We need a mounting ear that ties a power supply's cage to the server's rear panel, one on each side, 20,000 a year. Take the panel's inner face, the cage's side face and mid-height as zero.

The panel has four clearance holes for 6-32 screws, driven from the aisle: 5.9 mm out from the cage at ±35.4 mm, and 4.9 mm out at ±27.2 mm. The threads must be in the ear. The cage offers two M3 countersunk screws from inside, 7.4 mm back, at ±30.5 mm.

The left ear, seen from the aisle, also carries the alarm's reset switch, a body of 6.4 x 10.2 x 20 mm that begins 2.8 mm behind the panel. Two 2.6 mm screws hold it, 10.4 mm back, 7.25 mm above and 2.25 mm below mid-height. Its 4 mm button points at the aisle at mid-height, 3.2 mm from the switch's mounting side.

Plugging in a module can push up to 90 N into one ear. There is 83 mm of height.

An angle does this job: a 9 mm flange behind the panel and a 15 mm leg along the cage, 80 mm tall. I press it from 0.91 mm galvanised steel. That is too thin to tap, so all six threads sit in drawn collars, which give 1.8 mm of thread.

90 N at the outer screws, 5.9 mm out, bends the flange with 531 Nmm. The panel's screws and the cage's all sit near the ear's ends, so only about 18 mm of flange at each end carries this. Over those 36 mm it is about 107 MPa. Even soft steel sheet takes 140 MPa before it yields, so no gusset is needed.

The button passes through a 5.6 mm wide notch at mid-height. Because the notch is centred and the screw holes are symmetrical, the same ear turned over fits the other side, and one tool makes both. The second ear simply has a notch and two switch holes to spare.

The switch's screws are countersunk on the side that meets the cage. The switch must therefore go on before the ear does.

CAD program (FreeCAD, mm):

```python
"""Ear, drawn as the right one seen from the aisle; turned over, it is the left one, which carries the switch.

x = 0 is the cage's middle plane, y = 0 the panel's inner face and z = 0 the cage's underside.
The cage's side face is thus at x = W / 2, and mid-height at z = MID.
"""

import FreeCAD as App
import Part
from FreeCAD import Vector

T = 0.91
BEND_R = 0.8
M3, M3_HEAD, M3_CLEAR, COLLAR_H = 3, 4.5, 3.4, 0.9
W = 84
H = 82
MID = H / 2
EAR_W, EAR_L, EAR_H = 9, 15, 80
EAR_HOLES = [(x, side * z) for x, z in ((5.9, 35.4), (4.9, 27.2)) for side in (-1, 1)]
EAR_TAP = 3.5  # 6-32 UNC, as server cases take it
EAR_SCREW_Y, EAR_SCREW_Z = 7.4, 30.5
NOTCH_W = 5.6
SWITCH, SWITCH_Y, SWITCH_Z, SWITCH_PITCH, SWITCH_HOLE_Y = (6.4, 10.2, 20), 2.8, 2.5, 9.5, 10.4
BUTTON_X = T + SWITCH[0] / 2

X, Y, Z = Vector(1, 0, 0), Vector(0, 1, 0), Vector(0, 0, 1)


def collars(body, normal, points, t, d=M3):
    """Extruded and tapped holes."""
    body = body.fuse([Part.makeCylinder((d + t) / 2, COLLAR_H, p, normal) for p in points])
    return body.cut([Part.makeCylinder(d / 2, t + COLLAR_H, p - normal * t, normal) for p in points])


# folded sheet
r = BEND_R + T
bend = Vector(r, r, 0)
side = Part.makePolygon([Vector(0, r, 0), Vector(0, EAR_L, 0), Vector(T, EAR_L, 0), Vector(T, r, 0)])
front = Part.makePolygon([Vector(r, T, 0), Vector(EAR_W, T, 0), Vector(EAR_W, 0, 0), Vector(r, 0, 0)])
inner = Part.makeCircle(BEND_R, bend, Z, 180, 270)
outer = Part.makeCircle(r, bend, Z, 180, 270)
ear = Part.Face(Part.Wire([side, inner, front, outer])).extrude(Z * EAR_H)
# the corners are the only edges as long as the sheet is thick
ear = ear.makeFillet(1, [e for e in ear.Edges if abs(e.Length - T) < 1e-5])
ear.translate(Vector(W / 2, 0, MID - EAR_H / 2))

# notch for the reset button
button_x = W / 2 + BUTTON_X
low, high = MID - NOTCH_W / 2, MID + NOTCH_W / 2
sides = Part.makePolygon([
    Vector(button_x, 0, high),
    Vector(button_x - NOTCH_W, 0, high),
    Vector(button_x - NOTCH_W, 0, low),
    Vector(button_x, 0, low),
])
end = Part.Arc(
    Vector(button_x, 0, low), Vector(button_x + NOTCH_W / 2, 0, MID), Vector(button_x, 0, high)
).toShape()
notch = Part.Face(Part.Wire([sides, end])).extrude(Y * SWITCH_Y)
ear = ear.cut(notch)

ear = collars(ear, Y, [Vector(W / 2 + x, T, MID + z) for x, z in EAR_HOLES], T, EAR_TAP)
ear = collars(ear, X, [Vector(W / 2 + T, EAR_SCREW_Y, MID + z) for z in (-EAR_SCREW_Z, EAR_SCREW_Z)], T)

# countersinks for the switch
for z in (-SWITCH_PITCH / 2, SWITCH_PITCH / 2):
    p = Vector(W / 2, SWITCH_HOLE_Y, MID - SWITCH_Z + z)
    ear = ear.cut(Part.makeCylinder(M3_CLEAR / 2, 2 * T, p, X))
    ear = ear.cut(Part.makeCone(M3_HEAD / 2, 0, M3_HEAD / 2, p, X))

result = ear.removeSplitter()
Part.show(result)
```
